Beside the opening of a grinding machine stands a hollow sheet-metal post, and its top needs steadying against the housing behind it. Measure from the top rear corner of the post's outer side, a flat 2 mm steel sheet. The housing's flat painted front is 1 mm behind that sheet's rear edge and runs on sideways past the post. The part is to be fixed to the sheet's outer face and only touch the housing, which is fitted later and must come off again.

It takes a hand's push on the post, about 100 N toward the housing. It sits in plain view about 1.2 m above the floor, where sleeves and hands brush past. Yearly need: 24.

A small solid block does this without a bracket or screws. It is laser-cut from 12 mm S235 plate, as a 38 × 28 mm outline, and welded by its edge to the post's side. Mild steel welds readily to the sheet, and the joint is powder-coated afterwards.

The block stands 1 mm proud of the sheet's rear edge, so that it meets the housing before the thin edge does. It reaches 38 mm sideways along the housing. Over this face, 100 N is 100 / (38 × 28), about 0.1 MPa, which spares the paint.

The two free corners have an 8 mm radius, since people brush past them. The two corners at the weld stay square, to lie along the sheet.

The laser leaves the edges round the block's front face sharp, and hands meet these too. Except at the weld, they are rounded to 1 mm before the block is welded on.

The part in build123d (millimetres):

```python
"""Cheek lug. Steadies the left post's top on the housing.

Drawn from the machine's datum, with x to the right, y to the rear and z up: the top rear corner of the post's outer side lies at (-690, 479, 1178).
"""

from build123d import *

HOUSING_Y = 480
POST_X = 690
POST_TOP = {-1: 1180, 1: 1200}


def block(xs, ys, zs, mode=Mode.ADD):
    """A box between two values on each axis."""
    with Locations(tuple(sum(span) / 2 for span in (xs, ys, zs))):
        Box(*(abs(b - a) for a, b in (xs, ys, zs)), mode=mode)


top = POST_TOP[-1]
with BuildPart() as part:
    block((-POST_X - 38, -POST_X), (HOUSING_Y - 12, HOUSING_Y), (top - 28, top))
    fillet(part.edges().filter_by(Axis.Y).group_by(Axis.X)[0], 8)
    fillet(part.edges().group_by(Axis.Y)[0].sort_by(Axis.X)[:-1], 1)  # round the front face, except at the weld

result = part.part
```
